Low on each side of a robotic mower, behind the drive wheel, the skirt needs something to take scrapes from kerbs and stems. The same part should serve both sides. Datum: on the skirt's outer wall, 135 mm behind the axle and 67.5 mm above the ground; u runs aft, w outward.

- Wall: flat, 3 mm thick, with holes at u = 20 and 62 for 3.5 x 13 mm screws from inside.
- The wall's lower edge is 22.5 mm below the datum, and it curves outward beyond u = 120.
- The wheel's outer face is at w = 31; nothing may stand out further.
- A coloured insert, 20.4 mm wide, is bonded on. Its underside slopes from w = 17 at the front to 11.9 at u = 64, and a lip hangs over the front.
- Sun, wet grass, hosing.
- 40,000 a year.

Serving both sides means that the part must be symmetrical about its length, so upper and lower halves match and one mould makes them all.

It stands out about 20 mm at the front, 11 mm inside the wheel's face, and falls away toward a narrow tip near u = 108, so a stem that lies on it slides off aft. The front itself is a blunt step: when the mower drives ahead, the wheel pushes stems clear of it, but one that springs back behind the wheel can catch there.

I mould it in dark ASA, which stands sun and hides scrapes. It is a hollow shell with 2.5 mm walls, open toward the skirt: solid, it would sink and cool slowly. Two 7.5 mm bosses reach the wall at the screw holes, cored 10.8 mm deep for the 10 mm of screw that comes through.

A shallow recess with sloping sides takes the insert on a floor that matches its underside. Recess, walls and bosses all face inward or outward, so a two-plate mould will do.

CAD program (build123d, mm):

```python
"""Guard. From the brief's datum, x is u and z is w, so UP points outward and LEFT aft; y runs up or down the skirt's wall."""

import math
from build123d import *

UP = (0, 0, 1)
LEFT = (1, 0, 0)
DRAFT = 0.7
BIG, MID, SMALL, TINY = (4.2, 16), (3.5, 13), (2.9, 9.5), (2.2, 6.5)
PILOT = {BIG: 3.3, MID: 2.7, SMALL: 2.2, TINY: 1.7}
BOSS = {BIG: 9.0, MID: 7.5, SMALL: 6.2, TINY: 5.0}
GUARD = (135, 67.5, 108, 21)  # its front's distance behind the axle, its middle's height above the ground, length, half height
GUARD_SCREWS = (20, 62)


def facing(points):
    return sum((a.cross(b) for a, b in zip(points, points[1:] + points[:1])), Vector()).normalized()


def inset(rings, wall):
    """The corners of all rings, moved into the body by wall, square to every face that meets there."""
    net = [[Vector(c[:3]) for c in ring] for ring in rings]
    turn = math.copysign(1, facing(net[0]).dot(sum(net[-1], Vector()) - sum(net[0], Vector())))
    moved = []
    for i, ring in enumerate(net):
        cap = facing(ring) * turn * (1 if i else -1) if i in (0, len(net) - 1) else None
        moved.append([])
        for j, p in enumerate(ring):
            normals = [(((ring[(j + b) % len(ring)] - p) * b).cross((net[i + a][j] - p) * a) * turn).normalized()
                       for a in (-1, 1) for b in (-1, 1) if 0 <= i + a < len(net)]
            normals += [cap] * 50 if cap else []
            axes = [Vector(1, 0, 0), Vector(0, 1, 0), Vector(0, 0, 1)]
            u, v, w = (sum((n * n.dot(e) for n in normals), e * 0.01) for e in axes)
            push = sum(normals, Vector()) * -wall
            step = Vector(push.dot(v.cross(w)), u.dot(push.cross(w)), u.dot(v.cross(push))) / u.dot(v.cross(w))
            moved[-1].append(p + (step - cap * (step.dot(cap) + wall) if cap else step))
    return moved


def blend(a, p, b, length):
    """Where the blend of the corner p leaves its two sides."""
    return [p + (q - p) * min(length / (q - p).length, 0.48) for q in (a, b)]


def outline(corners):
    """A wire of straights and arcs, from (start, corner, end) of each blend."""
    edges = []
    for (a, p, b), (c, _, _) in zip(corners, corners[1:] + corners[:1]):
        edges += [Edge.make_line(b, c)] if a == b else [Edge.make_bezier(a, p, b), Edge.make_line(b, c)]
    return Wire(edges)


def form(rings, wall=0.0, ease=(), smooth=False):
    """A solid lofted through rings of corners (x, y, z, blend), less wall all round (more, if negative).
    The first and last ring are flat. ease: the blend of the crease at each ring between them."""
    net, rows = inset(rings, wall), []
    for ring, points in zip(rings, net):
        up, row = facing(points), []
        for j, p in enumerate(points):
            a, b = points[j - 1], points[(j + 1) % len(points)]
            bend = math.radians((p - a).get_angle(b - p)) * math.copysign(1, (p - a).cross(b - p).dot(up))
            start, end = blend(a, p, b, ring[j][3] and max(ring[j][3] - wall * math.tan(bend / 2), 0.5))
            row.append((start, p, end))
        rows.append(row)
    if smooth or not any(ease):
        return Solid.make_loft([outline(row) for row in rows], ruled=not smooth)
    runs = [[rows[0]]]
    for before, row, after, length in zip(rows, rows[1:], rows[2:], ease):
        if not length:
            runs[-1].append(row)
            runs.append([row])
            continue
        ends = [[tuple(blend(a, p, b, max(length - wall / 2, 0.5))[k] for a, p, b in zip(*three)) for three in zip(before, row, after)] for k in (0, 1)]
        crown = [tuple((a + p * 2 + b) / 4 for a, p, b in zip(*three)) for three in zip(ends[0], row, ends[1])]
        runs[-1].append(ends[0])
        runs += [[ends[0], crown, ends[1]], [ends[1]]]
    runs[-1].append(rows[-1])
    faces = [f for run in runs for f in Shell.make_loft([outline(row) for row in run], ruled=len(run) == 2).faces()]
    return Solid(Shell([Face(outline(rows[0])), *faces, Face(outline(rows[-1]))])).fix()


def block(x0, x1, y0, y1, z0, z1):
    return Solid.make_box(abs(x1 - x0), abs(y1 - y0), abs(z1 - z0), Plane((min(x0, x1), min(y0, y1), min(z0, z1))))


def peg(at, way, d, length, draft=DRAFT):
    """A round boss or core pin, d across at its free end `at`, that widens along way."""
    if not draft:
        return Solid.make_cylinder(d / 2, length, Plane(at, z_dir=way))
    return Solid.make_cone(d / 2, d / 2 + length * math.tan(math.radians(draft)), length, Plane(at, z_dir=way))


def grown(ring, by, shift=(0, 0, 0)):
    """A flat ring, wider all round and shifted."""
    points, out = [Vector(c[:3]) for c in ring], []
    up = facing(points)
    for j, p in enumerate(points):
        m, n = (v.normalized().cross(up) for v in (p - points[j - 1], points[(j + 1) % len(points)] - p))
        reach = by / (1 + m.dot(n))
        out.append((*(p + (m + n) * reach + Vector(shift)), ring[j][3] and max(ring[j][3] + reach * m.cross(n).dot(up), 0.5)))
    return out


def flared(ring, way, angle=1.0, wall=0.0):
    """A flat ring drawn along way, widening by its draft."""
    return form([ring, grown(ring, Vector(way).length * math.tan(math.radians(angle)), way)], wall)


def pilot(at, way, screw, depth):
    """The cored hole for a thread-forming screw, from its mouth at `at`, with a lead-in."""
    at, way, r = Vector(at), Vector(way), PILOT[screw] / 2
    return Plane(at, z_dir=way) * turned([(0, -0.5), (r + 0.5, -0.5), (r + 0.5, 0), (r + 0.08, 0.5), (r + 0.08 - depth / 95, depth), (0, depth)])


def turned(profile):
    """A profile (r, z), revolved about z."""
    return Solid.revolve(Face(Wire.make_polygon([(r, 0, z) for r, z in profile])), 360, Axis.Z)


def remove(*shapes):
    add(list(shapes), mode=Mode.SUBTRACT)


def gate_land(piece, way, deep=0.3):
    """A flat on the piece's outermost spot along way, where the mould's gate is cut off"""
    box = piece.bounding_box()
    remove(Plane((box.max if sum(way) > 0 else box.min) - Vector(way) * deep, z_dir=way) * block(-900, 900, -900, 900, 0, 5))


def keep(shape):
    add(shape, mode=Mode.INTERSECT)


def guard_form(d):
    _, _, length, half = GUARD
    outline_at = lambda u0, knee, tip, v, w, r: [(u0, -v, w(u0), r), (knee, -v, w(knee), 8), (tip, -v / 4, w(tip), 3), (tip, v / 4, w(tip), 3), (knee, v, w(knee), 8), (u0, v, w(u0), r)]
    body = form([outline_at(-0.3, 88, length + 2, half + 0.5, lambda u: -6, 3), outline_at(0.3, 80, length - 3, half - 1, lambda u: 16 - u * 0.08, 4),
                 outline_at(6, 78, length - 9, half - 6, lambda u: 20.5 - u * 0.08, 3)], d)
    return body


def guard_seat(by):
    """The hollow for the insert."""
    return flared([(-6, -10.5, 17.5, 1), (80, -10.5, 10.62, 2), (92, 0, 9.66, 2), (80, 10.5, 10.62, 2), (-6, 10.5, 17.5, 1)], (0, 0, 9), 5, -by)


with BuildPart() as guard:
    add(guard_form(0).cut(guard_seat(0)))
    remove(guard_form(2.5).cut(guard_seat(2.5), *[peg((u, 0, 0), UP, BOSS[MID], 20) for u in GUARD_SCREWS]))
    keep(block(-10, 130, -40, 40, 0, 40))
    remove(*[pilot((u, 0, 0), UP, MID, 10.8) for u in GUARD_SCREWS])
    gate_land(guard.part, LEFT, 0.5)

result = guard.part
```
